- Clamps the rear rubber blade of a squeegee, so that it seals along its whole length and cleaners can change it by hand.
- The blade is an arc of 50°. Its outer face lies on a 703 mm radius, and it stands from the floor up to 49 mm.
- Behind it is a steel wall, 4 mm thick, whose lower edge is 16 mm up. It has five M4 threads 33 mm up, at 0°, ±12° and ±24°.
- Knurled thumb screws with 10 mm of thread come from outside; the blade takes 3 mm of that.
- A cover plate lies above at 50 mm.
- The lowest 15 mm of the blade must bend freely.
- Blade load is about 55 N a metre. Dirty water, detergent.
- 2,000 a year.

The thumb screws leave little length to spare. Their 10 mm must pass strap and blade and still fill the 4 mm wall, so the strap may be at most 3 mm thick. It is 1.5 mm stainless 304, which leaves 1.5 mm of screw beyond the wall.

The strip is laser cut, deburred, rolled to the blade's 703 mm outer radius and passivated. Rolled to that radius, it lies along the rubber before any screw is tightened.

Square corners, and the sharp edges that a laser leaves, could cut a cleaner's hand or the rubber. So its four corners have a radius of 3 mm, and the deburring breaks all edges, those of the holes too, by 0.3 mm.

It covers the blade from 22 to 44 mm above the floor, with the screws at its middle height. The lip below stays free, and the strap keeps 6 mm clear of the cover plate.

Its 50° arc is as long as the blade, about 614 mm. The end screws sit 12 mm from its ends, and the spacing between screws is 147 mm. Plain 4.5 mm holes let it come off with the blade.

The part in OpenSCAD (millimetres):

```openscad
// Rear strap. The arc's axis is z, its middle lies toward +x, and z = 0 is the floor.
// After cutting, all edges are deburred and broken by 0.3.

$fn = 96;
ARC_FN = 1440;  // for the large radii
eps = 0.01;

CLEAR_4 = 4.5;  // clearance hole

BLADE_T = 3;
STRAP_T = 1.5;
STRAP_ZS = [22, 44];
STRAP_CORNER = 3;  // radius, for the cleaner's hand and the rubber
BLADE_SCREW_Z = 33;
REAR_ARC = [700, 25];  // the blade's seat: radius, half angle
BLADE_SCREWS = [-0.96, -0.48, 0, 0.48, 0.96];  // as parts of the half angle

// Holes through a wall whose outer face lies at this radius.
module bore(radius, angles, z, d) {
    for (a = angles)
        rotate([0, 0, a])
            translate([radius - 11, 0, z])
                rotate([0, 90, 0])
                    cylinder(d = d, h = 18);
}

// A strip rolled about z, with a row of holes.
module rolled(inner, t, low, high, arc, angles, hole, z) {
    difference() {
        rotate([0, 0, -arc / 2])
            rotate_extrude(angle = arc, $fn = ARC_FN)
                translate([inner, low])
                    square([t, high - low]);
        bore(inner + t, angles, z, hole);
    }
}

// What a round corner leaves of a square one; the corner lies at the origin.
module corner_waste(r) {
    difference() {
        translate([-r, -eps])
            square([r + eps, r + eps]);
        translate([-r, r])
            circle(r);
    }
}

module rear_strap() {
    inner = REAR_ARC[0] + BLADE_T;
    half = REAR_ARC[1];
    low = STRAP_ZS[0];
    high = STRAP_ZS[1];

    difference() {
        rolled(inner, STRAP_T, low, high, 2 * half,
               [for (k = BLADE_SCREWS) half * k], CLEAR_4, BLADE_SCREW_Z);

        // the four corners
        for (side = [0, 1])
            mirror([0, side, 0])
                rotate([0, 0, half])
                    translate([inner - 1, 0, 0])
                        rotate([90, 0, 90])
                            linear_extrude(STRAP_T + 2) {
                                translate([0, low])
                                    corner_waste(STRAP_CORNER);
                                translate([0, high])
                                    mirror([0, 1])
                                        corner_waste(STRAP_CORNER);
                            }
    }
}

rear_strap();
```
